- Front wall of a humanoid robot's torso. It ties base, shelf and shoulders together. Eight a year, kept dry.
- Datum: y from the middle, z from the hip axis.
- M4 threads in the frame: y = 0 and ±93 at z = 148 (base) and 297.5 (shelf); y = ±135.5 at z = 355 and 505 (shoulders).
- Dowel pairs, 4 mm: y = ±46 at z = 148 and at 297.5; y = ±135.5 at z = 430. They must place the frame before any screw is in.
- Battery behind, 5 kg: M5 threads at y = ±66, z = 164 and 277.
- In front: a power board on six M3 standoffs, four of them at y = ±70, z = 345 and 455, the others at y = -2, z = 443 and y = 8, z = 344; its guard with M4 at y = ±95, z = 345 and 455.
- Behind: a resistor, M4 at y = ±55, z = 420.
- Cables from the power board back through the wall: five, up to 9 mm thick, near z = 490 and up to 52 mm either side of the middle; the resistor's, 4 mm thick, near y = 42, z = 315.
- Load: both shoulders together twist the torso fore and aft by 90 N m. The back wall is 143 mm away.

A flat wall with more than thirty holes is a job for the laser: one sheet of 6061-T6, 3 mm thick, with the dowel holes reamed afterwards. Nothing needs bending.

The 90 N m becomes a pull of 90 / 0.143 = 630 N in this sheet. Even beside the two large windows in front of the battery at least 54 mm of width remains, so the stress is about 4 MPa. Strength leaves room to cut away weight, and the windows and slots do that between the screw rows. The two level slots, 170 x 30 mm at z = 322 and 490, also let the board's cables through and must stay open.

Each dowel pair gets one round hole and one slot of 7 x 4.2 mm. The round hole places the frame piece, the slot stops it turning, and small errors in spacing do no harm. Board, guard and resistor screw straight into threads in the sheet: 3 mm gives an M4 four turns, enough for such light parts. The outline widens from 210 mm at the base to 288 mm at the shoulders.

The model, in CadQuery:

```python
"""Chest plate. Flat, as it is cut: x is the torso's y, and y its z. Base, shelf and shoulders are dowelled to it, and the battery is bolted to it."""

import math
import cadquery as cq

CLEAR = {4: 4.5, 5: 5.5}
PIN_PLAY = 0.03
DOWEL = 4
DOWEL_SLIP = DOWEL + PIN_PLAY
RUN_GAP = 1  # between a link and the ring that holds its drive
MEDIUM_NOSE_H = 10
SMALL_NOSE_H = 9
WAIST_Z = 132
TORSO_Y = 105
SKIN_T = 3
CHEST_Y = 144
CHEST_TOP = 520
BASE_Z = WAIST_Z + MEDIUM_NOSE_H + RUN_GAP
BASE_T = 10
BATTERY = (150, 160, 135)
BATTERY_ROOM = 5.5
BATTERY_SCREWS = [(y, z) for y in (-66, 66) for z in (11, 124)]  # M5 inserts in its front: across, and over its underside
SHELF_Z, SHELF_T = BASE_Z + BASE_T + BATTERY[2] + BATTERY_ROOM, 8
SHOULDER_PLATE_Y = 131
BASE_ROW = BASE_Z + BASE_T / 2
SHELF_ROW = SHELF_Z + SHELF_T / 2
FRAME_YS = (-93, 0, 93)
SHOULDER_ROWS = (355, 505)
SHOULDER_ROW_Y = SHOULDER_PLATE_Y + SMALL_NOSE_H / 2
SKIN_SCREWS = [(y, z) for z in (BASE_ROW, SHELF_ROW) for y in FRAME_YS]
SKIN_SCREWS += [(way * SHOULDER_ROW_Y, z) for way in (-1, 1) for z in SHOULDER_ROWS]
SKIN_DOWELS = {"base": (46, BASE_ROW), "shelf": (46, SHELF_ROW), "shoulders": (SHOULDER_ROW_Y, 430)}  # y, z of each pair
SHEET_T = 2
FOOT_L = 18
HATS = {"Board guard": (166, 34, 400, 130)}  # span, rise, height of its middle, width
POWER_HOLES = [(-70, -55), (70, -55), (-70, 55), (70, 55), (-2, 43), (8, -56)]  # the last two back the screw terminals
UNIT_EAR = 10
RESISTOR = (100, 40, 15)
RESISTOR_Z = 420


def grid(length, width):
    return [(x * length / 2, y * width / 2) for x in (-1, 1) for y in (-1, 1)]


def outline(*circles):
    """A closed wire wrapped anticlockwise round circles (x, y, radius): a negative radius is a hollow."""
    runs = []
    for (x0, y0, r0), (x1, y1, r1) in zip(circles, circles[1:] + circles[:1]):
        way = math.atan2(y1 - y0, x1 - x0) - math.asin((r1 - r0) / math.hypot(x1 - x0, y1 - y0))
        out_x, out_y = math.sin(way), -math.cos(way)
        runs.append(((x0 + out_x * r0, y0 + out_y * r0), (x1 + out_x * r1, y1 + out_y * r1)))
    wire = cq.Workplane("XY").moveTo(*runs[0][0])
    for (_, end), (after, _) in zip(runs, runs[1:] + runs[:1]):
        wire = wire.lineTo(*end).tangentArcPoint(after, relative=False)
    return wire.close()


def both_sides(*half):
    """The circles of an outline's right half, from the bottom up, and their mirror images."""
    return (*half, *[(-x, y, r) for x, y, r in reversed(half) if x])


def hat_holes(name):
    """Where a bent guard's feet are screwed to the chest or back plate: y, z."""
    span, _, height, width = HATS[name]
    return [(y, height + z) for y, z in grid(span + 2 * SHEET_T + FOOT_L + 2, width - 20)]


def power_board_holes():
    return [(y, HATS["Board guard"][2] + z) for y, z in POWER_HOLES]


def battery_holes():
    return [(y, BASE_Z + BASE_T + z) for y, z in BATTERY_SCREWS]


def skin_outline():
    return outline(*both_sides((TORSO_Y - 4, BASE_Z + 4, 4), (TORSO_Y + 20, 262, -20), (CHEST_Y - 20, 322, 20), (CHEST_Y - 8, CHEST_TOP - 8, 8)))


def resistor_holes():
    return [(end * (RESISTOR[0] + UNIT_EAR) / 2, RESISTOR_Z) for end in (-1, 1)]


windows = (
    cq.Workplane("XY")
    .pushPoints([(-47, 220.5), (47, 220.5)])
    .rect(78, 96)
    .pushPoints([(0, 371)])
    .rect(112, 42)
    .extrude(SKIN_T)
    .edges("|Z")
    .fillet(12)
)

part = (
    skin_outline()
    .extrude(SKIN_T)
    .cut(windows)
    .pushPoints([(0, 322), (0, 490)])
    .slot2D(170, 30)
    .cutBlind(SKIN_T)
    .pushPoints([(-116, 400), (116, 400)])
    .slot2D(110, 22, 90)
    .cutBlind(SKIN_T)
)

# The screw holes, and a reamed hole and a slot for each pair of dowels.
part = (
    part.pushPoints(SKIN_SCREWS)
    .circle(CLEAR[4] / 2)
    .cutBlind(SKIN_T)
    .pushPoints(list(SKIN_DOWELS.values()))
    .circle(DOWEL_SLIP / 2)
    .cutBlind(SKIN_T)
    .pushPoints([(-y, z) for y, z in SKIN_DOWELS.values()])
    .slot2D(DOWEL + 3, DOWEL + 0.2)
    .cutBlind(SKIN_T)
)

part = (
    part.pushPoints(hat_holes("Board guard") + resistor_holes())
    .circle(4 / 2)
    .cutBlind(SKIN_T)
    .pushPoints(power_board_holes())
    .circle(3 / 2)
    .cutBlind(SKIN_T)
    .pushPoints(battery_holes())
    .circle(CLEAR[5] / 2)
    .cutBlind(SKIN_T)
)

result = part
```
